A vehicle's cabinet needs a frame across it at each end of its side doorways, to carry the door hinges and the roof. Datum: on the floor at the vehicle's centre line; z up, in mm.

- It stands on two sills, tops at z 460, centred at x ±375.
- A sheet skin lies round it: inner faces at x ±388 and z 1098, joined by an inner radius of 43.
- Lengthwise rails of 25.4 square meet it at x ±375, z 1021, and at x ±150 under the roof. A shelf's cross tube runs between its sides at z 755.
- Hinges are riveted on through the skin, 4.8 rivets at z 495, 529, 925 and 959 on both sides.
- A hand leaning on an open door pulls 213 N at a hinge.
- Everything around it is aluminium and gets welded to it.
- 200 a year.

Two posts and a roof bow could be three sawn tubes with mitred corners. Bending one tube saves two welded corners and keeps the posts parallel. The tube is 25.4 mm square with a 1.6 mm wall, the size of the rails that meet it.

The alloy is 6061 in the soft T4 temper, because it has to stretch round the bends. Their centre-line radius is 80 mm. That is wider than the skin's shoulder, so the tube cuts across inside the corner and touches the skin only along sides and roof.

Even without the shelf tube's help, 213 N in the middle of the 560 mm between sill and rail gives 30 N m, about 30 MPa at the rivet holes. The eight 4.9 mm holes pierce the outer wall only. They are drilled after welding, together with the skin, so that they line up.

CAD program (CadQuery, mm):

```python
"""Cabinet hoop. Two door posts and the roof bow between them, bent from one tube."""

import cadquery as cq

SKIN = 1.9
BRACKET = 3.04
POST, POST_WALL = 25.4, 1.6  # cabinet frame and bumper bars
RIVET_HOLE = 4.9
BODY_W = 780
BELT_Z, ROOF_Z = 432, 1100
SIDE_X = BODY_W / 2
DECK_Z = BELT_Z + BRACKET  # top face
HINGE_ZS = (512, 942)
HINGE_RIVET = (15, 17)
POST_X = SIDE_X - SKIN - POST / 2
HOOP_R = 80
SILL_Z = DECK_Z + POST / 2
BOW_Z = ROOF_Z - SKIN - POST / 2
SIGNS = (-1, 1)


def rounded_square(side, radius):
    return cq.Sketch().rect(side, side).vertices().fillet(radius)


def hinge_rivets(y):
    return [(y, z + b * HINGE_RIVET[1]) for z in HINGE_ZS for b in SIGNS]


foot = SILL_Z + POST / 2
path = (
    cq.Workplane("XZ")
    .moveTo(-POST_X, foot)
    .lineTo(-POST_X, BOW_Z - HOOP_R)
    .tangentArcPoint((HOOP_R, HOOP_R))
    .lineTo(POST_X - HOOP_R, BOW_Z)
    .tangentArcPoint((HOOP_R, -HOOP_R))
    .lineTo(POST_X, foot)
    .wire()
)
section_plane = cq.Plane(origin=(-POST_X, 0, foot))
bore = (
    cq.Workplane(section_plane)
    .placeSketch(rounded_square(POST - 2 * POST_WALL, POST_WALL))
    .sweep(path)
)
hoop = (
    cq.Workplane(section_plane)
    .placeSketch(rounded_square(POST, 2 * POST_WALL))
    .sweep(path)
    .cut(bore)
)
for a in SIGNS:
    hoop = hoop.cut(
        cq.Workplane("YZ")
        .workplane(offset=a * POST_X)
        .pushPoints(hinge_rivets(0))
        .circle(RIVET_HOLE / 2)
        .extrude(a * POST)
    )

result = hoop
```
